At the end of a lifting fork, three pins enter the grooves of a 70 kg panel carrier. This plate holds the pins and ties the fork's two tines together.

Datum is the point midway between the rear pins, in mm:
- Rear pins at ±137 to the sides, the third 245 ahead on the centre line. Each has a collar of 20 and a spigot of 10, 4 long, and is tapped M5 from below.
- Steel tines 18 wide, centred at ±139, flat on top. A step 9 high crosses each tine 57 behind the rear pins.
- Two seating sensors, 20 × 32 × 8, at ±103 and 36 behind. Each is held by two M3 screws, 11 ahead of and 11 behind its middle. Their leads go rearward.

Lifting accelerates the carrier to 755 N, centred 98 ahead of the rear pair: 302 N on the front pin, 227 N on each rear one. All must enter an opening 350 wide and 100 high, of which the tines take 31 and the pins 24. 24 a year.

The pins' pattern must be true, so all three seats are bored in one set-up, in a single 12 mm plate of aluminium 6061. Tines, plate and pins then stack to 67 mm of the 100 mm opening.

The plate is 296 × 315 mm, flush with the outsides of the tines, and six sunk M5 screws hold it to them. The rear pins stand over the tines. Only the front pin loads the plate in bending, at the middle of a strip 25 mm wide: 302 N × 278 / 4 = 21 N m. Counting just the 13.6 mm of width beside the pin's hole, that is 21,000 / 326 = 64 N/mm², well under yield.

The large window, 244 × 248 mm, takes 1.9 kg off the far end of the arm, where weight costs most sag. The strip behind it is 42 mm wide, for the sensors. They sit in pockets 5 mm deep that run out through the rear edge, so their leads lie flat. Three 3.4 mm holes lie along that edge.

The part in CadQuery (millimetres):

```python
"""Carrier plate. Ahead is -Y, and the underside is at z = 0.

The constants count Y from a point 377 behind the midpoint of the rear pins.
The solid is centred on its outline, which puts that midpoint at y = 100.5.
"""

import cadquery as cq

CLEARANCE = {3: 3.4, 5: 5.5}
COUNTERBORE = {5: 9.5}

FORK_W = 296
TINE_W = 18
TINE_X = (FORK_W - TINE_W) / 2
CARRIER_Y, CARRIER_T, CARRIER_WINDOW = (-635, -320), 12, (244, 248, 20)
CARRIER_SPARES = [(x, -327) for x in (0, -73, 73)]
CARRIER_SCREWS = [(x, y) for x in (-TINE_X, TINE_X) for y in (-335, -475, -626)]
PIN_X, PIN_Y, PIN_AHEAD = 137, -377, 245  # three-groove kinematic coupling of the panel carrier
PIN_SPIGOT = 10
PIN_SPIGOT_L = 4
PIN_AT = [(PIN_X, PIN_Y), (-PIN_X, PIN_Y), (0, PIN_Y - PIN_AHEAD)]
SEAT_SENSOR, SEAT_DEPTH = (20, 32, 8), 5
SEAT_SENSOR_AT = [(x, -341) for x in (-103, 103)]
SEAT_SCREWS = [(x, y + dy) for x, y in SEAT_SENSOR_AT for dy in (-11, 11)]


def on_plate(points):
    """The points in the coordinates of the plate, which is centred on its outline."""
    middle = sum(CARRIER_Y) / 2
    return [(x, y - middle) for x, y in points]


def make_carrier_plate():
    window_w, window_h, window_r = CARRIER_WINDOW
    window = (
        cq.Workplane("XY")
        .center(0, -8.5)
        .rect(window_w, window_h)
        .extrude(CARRIER_T)
        .edges("|Z")
        .fillet(window_r)
    )
    part = (
        cq.Workplane("XY")
        .box(FORK_W, CARRIER_Y[1] - CARRIER_Y[0], CARRIER_T, centered=(True, True, False))
        .edges("|Z")
        .fillet(2)
    )

    # Pin seats, with a lead-in above and a countersink for the screw below
    part = (
        part.faces(">Z")
        .workplane(origin=(0, 0, 0))
        .pushPoints(on_plate(PIN_AT))
        .cboreHole(CLEARANCE[5], PIN_SPIGOT, PIN_SPIGOT_L + 0.5)
    )
    part = part.faces(">Z").edges(cq.selectors.RadiusNthSelector(-1)).chamfer(0.7)
    part = (
        part.faces("<Z")
        .edges(cq.selectors.RadiusNthSelector(-1))
        .chamfer(1.12 * 5 - CLEARANCE[5] / 2)
    )

    part = part.cut(window)

    # Sensor pockets, open at the edge of the plate
    for x, y in on_plate(SEAT_SENSOR_AT):
        pocket = (
            cq.Workplane("XY", origin=(x, y + 6, CARRIER_T - SEAT_DEPTH))
            .rect(SEAT_SENSOR[0] + 2, SEAT_SENSOR[1] + 14)
            .extrude(SEAT_DEPTH)
            .edges("|Z")
            .fillet(4)
        )
        part = part.cut(pocket)

    # Screw holes
    return (
        part.faces(">Z")
        .workplane(origin=(0, 0, 0))
        .pushPoints(on_plate(CARRIER_SPARES))
        .hole(CLEARANCE[3])
        .faces(">Z")
        .workplane(origin=(0, 0, 0))
        .pushPoints(on_plate(CARRIER_SCREWS))
        .cboreHole(CLEARANCE[5], COUNTERBORE[5], 5.5)
        .faces(">Z")
        .workplane(origin=(0, 0, 0))
        .pushPoints(on_plate(SEAT_SCREWS))
        .hole(3)
    )


result = make_carrier_plate()
```
